- A fork that holds a drone's camera by both sides and is itself turned by the roll motor.
- Datum: where the tilt axis (x) and the roll axis (y, to the rear) cross.
- Roll motor's rotor: face at y 79. Tilt motor's fixed half: face at x 46. Each motor has three M2.5 threads on a 19 mm circle and an 8 mm hollow shaft.
- At x −46 the camera turns in a ball bearing, 13 mm outside and 5 wide.
- The camera is 80 mm wide and sweeps 63 mm behind the tilt axis. A rib on its −x side, 20 mm from the tilt axis, reaches x −51 and must meet the fork's arm at each end of travel.
- Two leads, 1.5 and 2.5 mm, pass from the roll shaft to the tilt motor's shaft and to its socket, 13.5 mm behind the axis.
- Camera about 0.5 kg; motor torque up to 0.25 N m.
- One per aircraft, 100 a year; rain.

Bearing and tilt motor must line up, or the camera binds. I therefore mill the fork in one piece from 6061-T6 and machine its three hubs while it is still a solid block.

The arms and the back beam are 8 mm thick and 16 mm wide. The beam's inner face is at y 71, 8 mm behind the camera's sweep. The 16 mm arm also serves as the tilt stop: the camera's rib overlaps it by 5 mm.

The hubs swell to 26 mm round the motors' screws. The one round the bearing is 20 mm, which leaves 3.5 mm of wall. Its seat is reamed to 13.03 mm, so the bearing is glued in, not pressed, and can find its own line.

On the motor's side the leads run in a groove 8 mm wide and 4.5 mm deep, closed by a lid. A slot takes them through the hub to the motor's shaft and socket. The screws' heads are sunk, with 5 mm of grip.

The model, in CadQuery:

```python
"""Camera yoke. The origin lies on the roll axis, 10 mm behind the brief's datum, so the tilt axis is at y -10."""

import cadquery as cq

CUTTER_R = 5.5  # inside corners where the hubs run into the arms and the beam
LEAD_IN = 0.4
GM_PCD = 19
ROLL_FACE = 69
TILT_FACE = 46
TILT_Y = -10
GIMBAL_ARM_T, GIMBAL_HUB_D, YOKE_W, ELBOW_R = 8, 26, 16, 16
WAY_W = 8
WAY_DEPTH = 4.5
WAY_SLOT = 14
WAY_CUTTER_D = 25
WAY_RUN_OUT = (2, 10)  # the cutter's centre stops so far from the rotor's and the stator's axis
TRUNNION_SEAT = 13.03  # reamed for a 624 bearing, 4 x 13 x 5, which is glued in
GM_GRIP = 5  # of the motors' screws in the arms

t = GIMBAL_ARM_T
side = TILT_FACE + t


def block(depth):
    """A block with two round corners, at a depth under the outside of the arms and the beam."""
    return (
        cq.Workplane("XY", origin=(0, TILT_Y, 0))
        .box(2 * (side - depth), ROLL_FACE - depth - TILT_Y, YOKE_W, centered=(True, False, True))
        .edges("|Z and >Y")
        .fillet(ELBOW_R - depth)
    )


def cable_way():
    """The groove, with the cutter's run-out under the rotor."""
    x, y, r = side - WAY_DEPTH, ROLL_FACE - WAY_DEPTH, ELBOW_R - WAY_DEPTH
    stop, cutter_r = WAY_RUN_OUT[0], WAY_CUTTER_D / 2
    return (
        cq.Workplane("XY")
        .moveTo(side + 1, TILT_Y)
        .lineTo(x, TILT_Y)
        .lineTo(x, y - r)
        .tangentArcPoint((x - r, y), relative=False)
        .lineTo(stop, y)
        .tangentArcPoint((stop - cutter_r, y + cutter_r), relative=False)
        .lineTo(side + 1, y + cutter_r)
        .close()
        .extrude(WAY_W / 2, both=True)
    )


hub = cq.Workplane("YZ", origin=(side, TILT_Y, 0))
roll_hub = cq.Workplane("XZ", origin=(0, ROLL_FACE - t, 0))
idle_hub = cq.Workplane(cq.Plane(origin=(-side, TILT_Y, 0), xDir=(0, 1, 0), normal=(-1, 0, 0)))

yoke = block(0).cut(block(t))
for face, diameter in ((hub, GIMBAL_HUB_D), (roll_hub, GIMBAL_HUB_D), (idle_hub, TRUNNION_SEAT + 7)):
    yoke = yoke.union(face.circle(diameter / 2).extrude(-t))

# inside corners at the roll hub, then at the two hubs on the tilt axis
yoke = yoke.edges("|Y").filter(lambda e: abs(e.Center().x) < GIMBAL_HUB_D / 2).fillet(CUTTER_R)
yoke = yoke.edges("|X").filter(lambda e: e.Center().y < TILT_Y + GIMBAL_HUB_D / 2).fillet(CUTTER_R)

# the cable's groove, and the slot that leads to the stator's socket and shaft
yoke = yoke.cut(cable_way())
yoke = yoke.cut(hub.center(WAY_SLOT / 2, 0).slot2D(WAY_SLOT + WAY_W, WAY_W).extrude(-t))

# three counterbored holes through each motor's hub; one lies opposite the arm
for head_face in (roll_hub, hub):
    yoke = (
        yoke.copyWorkplane(head_face)
        .polarArray(GM_PCD / 2, 60, 360, 3)
        .cboreHole(2.8, 5, t - GM_GRIP, depth=t)
    )

# the bearing's seat, with a lead-in
yoke = yoke.copyWorkplane(idle_hub).cskHole(TRUNNION_SEAT, TRUNNION_SEAT + 2 * LEAD_IN, 90, depth=t)

result = yoke
```
